- What it is: a bright ring that sets off the dark hub cap on each wheel of a robotic mower. It carries no load.
- Seat: a flat ledge on the ASA hub cap, from 116.6 to 124.8 mm across, facing outward. A lip 1 mm high stands at the ledge's inner edge, 116.4 to 116.6 across.
- It must stay on the ledge for good, with no fixing in sight, and should find its own centre.
- It brushes along walls and edging stones, and must not catch on them.
- Full sun, rain, hosing, -10 to 40 °C. It should stay white for years.
- Needed: 320,000 a year.

White that stays white in the sun points to ASA. It is also the cap's own plastic, so the ring can be glued on, and heat and cold don't shear the bond.

The ring is 124.8 mm outside and 116.8 inside, so it fills the ledge and drops over the lip with 0.1 mm of play a side. The lip centres it, and no jig is needed for bonding.

It is 2 mm thick. That is twice the lip's height, so the white face stands clear of the dark plastic, and it is enough for the melt to run right round from one gate. Both outer edges are rounded by 0.8 mm, so a wall slides off them. The gate is on the back edge, next to the cap, where the mark shows least.

The part in CadQuery (millimetres):

```python
"""Trim ring. Z runs outward along the wheel's axis; the hub cap's ledge lies at z = 12."""

import cadquery as cq

ring = (
    cq.Workplane("XZ")
    .polyline([(58.4, 12), (62.4, 12), (62.3, 14), (58.5, 14)])
    .close()
    .revolve(360, (0, 0, 0), (0, 1, 0))
    .faces(">Z")
    .edges()
    .fillet(0.8)
)

result = ring
```
